Coolant splash must be kept out of two flat joints in a motor's connector stack, one below and one above a hollow cast pad, at housing temperatures near 105 °C. Measured from the connector's centre, the pad's two faces are at least 50 mm square with 4 mm corners, and its opening is at most 43.6 mm square, with a round boss of at least 4.5 mm radius standing into each corner. M3 screws pass through the bosses at 42 mm pitch both ways, inside raised lands 5.4 mm across that hold the faces 0.8 mm apart. The same part should serve both joints, which makes 10,000 a year.

The lands fix the closed gap at 0.8 mm, so a 1.0 mm sheet is squeezed by 20% however hard the screws are tightened. Nitrile suits oil and coolant. At 105 °C it is near its limit, so ageing needs a test.

A flat outline with no moulded lip can be cut from sheet on a steel-rule die, which costs little to make. The outside follows the pad's smaller face: 50 mm square with 4 mm corners. That leaves a band 3.2 mm wide along the sides.

At the corners the screw holes are 5.8 mm, so the sheet slips over the lands with 0.2 mm all round. The opening is cut 4.8 mm from each screw's centre, 0.3 mm beyond the boss where that is smallest. This leaves 1.9 mm of rubber inboard of every hole, so the seal runs unbroken inside the screws. The shape is symmetrical and can't be laid in wrongly.

The model, in CadQuery:

```python
"""Pad gasket."""

import math

import cadquery as cq

GASKET_T = 1.0
STOP_D, STOP_PLAY = {2.5: 4.6, 3: 5.4}, 0.4  # cast lands that carry a screw's force past its gasket
PAD_SCREW_PITCH = 42
PAD_W = 50
PAD_R = 4
PAD_ROOM = 43.6
PAD_BOSS_R = 4.5


def corners(x_pitch, y_pitch=None):
    return [(sx * x_pitch / 2, sy * (y_pitch or x_pitch) / 2) for sx, sy in ((1, 1), (-1, 1), (-1, -1), (1, -1))]


def room_with_bosses(width, pitch, boss_r):
    """A square opening with a screw boss in each corner."""
    side = width / 2
    centre = pitch / 2
    end = centre - math.sqrt(boss_r**2 - (side - centre) ** 2)  # where a boss meets the side
    mid = centre - boss_r / math.sqrt(2)
    return (
        cq.Workplane("XY")
        .moveTo(side, -end)
        .lineTo(side, end)
        .threePointArc((mid, mid), (end, side))
        .lineTo(-end, side)
        .threePointArc((-mid, mid), (-side, end))
        .lineTo(-side, -end)
        .threePointArc((-mid, -mid), (-end, -side))
        .lineTo(end, -side)
        .threePointArc((mid, -mid), (side, -end))
        .close()
        .extrude(GASKET_T)
        .edges("|Z")
        .fillet(1.5)
    )


width = PAD_W
corner = PAD_R
opening = room_with_bosses(PAD_ROOM, PAD_SCREW_PITCH, PAD_BOSS_R + 0.3)
pitch = PAD_SCREW_PITCH

result = (
    cq.Workplane("XY")
    .box(width, width, GASKET_T, centered=(True, True, False))
    .edges("|Z")
    .fillet(corner)
    .cut(opening)
    .pushPoints(corners(pitch))
    .circle((STOP_D[3] + STOP_PLAY) / 2)
    .cutThruAll()
)
```
